The skids of a 47 kg spraying drone are coated 20 mm aluminium tubes, and they need something between them and the ground. It should soften the touch, grip on concrete or a wet pickup bed, and save the tube's coating.

Each sits on a straight, level stretch of tube at least 37 mm long, with bends at both ends. The skid's plane leans 7.5°, so the piece must be free to be set upright on the tube and then stay put. It has to go on after the tube has been bent, and come off when worn.

A hard landing puts 230 N on each, with 115 N of drag along the tube. Sun, mud, fertiliser and rinsing are daily. Plan for 12,000 a year.

Since the tube is already bent, the foot has to open and wrap round it. I mould it in EPDM, which stands sun, water and fertiliser, with a 1.5 mm slit along the top.

Two ears beside the slit take an M3 screw 17 mm above the tube's axis. It pinches the bore on the tube, so the foot can be turned level first and then locked.

The foot is 30 mm long and fits the 37 mm straight. Its sole is 27 mm wide and flat, with 4 mm of rubber under the tube. 230 N on 27 x 30 mm is about 0.3 MPa, light for solid rubber. The sides are 3 mm thick, thin enough to spread by hand. It is pressed round a mandrel that forms the bore.

CAD program (OpenSCAD, mm):

```openscad
// Foot. A rubber shoe that wraps round the skid; z runs along the tube, y up.

$fn = 96;
eps = 0.01;

M3_CLEAR = 3.4;
SKID_D = 20;
FOOT_L = 30;
FOOT_W = 27;
FOOT_SOLE = 14;
FOOT_EAR = [14, 10.5, 22];
FOOT_SLIT = 1.5;
FOOT_SCREW = 17;

long = FOOT_EAR[0];
thick = FOOT_EAR[1];
high = FOOT_EAR[2];

module rounded_rectangle(width, height, radius) {
    offset(r = radius)
        square([width - 2 * radius, height - 2 * radius], center = true);
}

module body() {
    linear_extrude(FOOT_L, center = true) {
        circle(FOOT_W / 2 - 0.5);
        translate([0, -FOOT_SOLE / 2 - 1])
            rounded_rectangle(FOOT_W, FOOT_SOLE - 2, 2);
    }
}

module ears() {
    rotate([90, 0, 90])
        linear_extrude(thick, center = true)
            polygon([
                [SKID_D / 2, -long / 2 - 3],
                [high, 2 - long / 2],
                [high, long / 2 - 2],
                [SKID_D / 2, long / 2 + 3]
            ]);
}

difference() {
    union() {
        body();
        ears();
    }

    // skid tube
    cylinder(d = SKID_D, h = FOOT_L + 2 * eps, center = true);

    // slit between the ears
    translate([-FOOT_SLIT / 2, 0, -FOOT_L / 2 - eps])
        cube([FOOT_SLIT, high + eps, FOOT_L + 2 * eps]);

    // clamping screw
    translate([0, FOOT_SCREW, 0])
        rotate([0, 90, 0])
            cylinder(d = M3_CLEAR, h = 2 * thick, center = true);
}
```
